- Horizontal arm that holds a wire feeder beside a mast.
- One end is gripped in a bought slit clamp for a 60.3 mm pipe. The clamp is 76 mm long; its middle is the datum.
- Two steel webs, 4.76 mm thick with 60.6 mm holes, slip over the arm and are welded to it, starting 95 and 235 mm from the datum. They carry the feeder's plate, whose edge stands 12 mm clear of the mast and meets it when the arm shifts back.
- Feeder, plate and leads weigh about 15 kg together, centred 170 mm from the datum.
- On site the arm must shift by 30 mm either way in the clamp, and turn in it to set the feeder's lean.
- Fitters handle it with bare hands.
- 300 a year.

The arm has to turn and slide in a round clamp, so it is a length of 60.3 mm pipe. A square tube would resist twisting out of place, but it could not be set to any angle.

It runs from 72 mm behind the datum to 270 mm in front, 342 mm in all. Behind the clamp 34 mm stand free, and 57 mm lie between clamp and first web. That gives the 30 mm of shift forward. Backward, a plate 12 mm clear of the mast would stop the arm 18 mm too early. The plate's designer is therefore asked to weld it 20 mm further forward on its webs, and the feeder goes with it. That leaves 12 + 20 = 32 mm to the mast, enough for the 30 mm of shift backward; the arm itself stays as it is. At the far end 30 mm remain beyond the last web for its weld.

The wall is 3.9 mm, close to the webs' 4.76 mm, so both take the weld's heat alike. With the plate 20 mm further forward the load is centred 190 mm from the datum. At the clamp's edge it gives 147 N × 0.152 m = 22 N m, or 2.4 MPa.

S235 welds readily. The ends are faced on the lathe and chamfered by 0.5 mm, inside and out, so no sharp edge is left for hands or for the clamp's bore.

CAD program (OpenSCAD, mm):

```openscad
// Feeder arm, along z from its rear end; the datum, the clamp's middle, lies at z = 72.

$fn = 180;

MAST_D = 60.3;
MAST_WALL = 3.9;
FEEDER_ARM = [-72, 270];
FEEDER_ARM_LENGTH = FEEDER_ARM[1] - FEEDER_ARM[0];
CHAMFER = 0.5;

// A rectangle from the origin with its four corners chamfered.
module chamfered(width, height, c) {
    polygon([
        [c, 0], [width - c, 0],
        [width, c], [width, height - c],
        [width - c, height], [c, height],
        [0, height - c], [0, c]
    ]);
}

rotate_extrude()
    translate([MAST_D / 2 - MAST_WALL, 0])
        chamfered(MAST_WALL, FEEDER_ARM_LENGTH, CHAMFER);
```
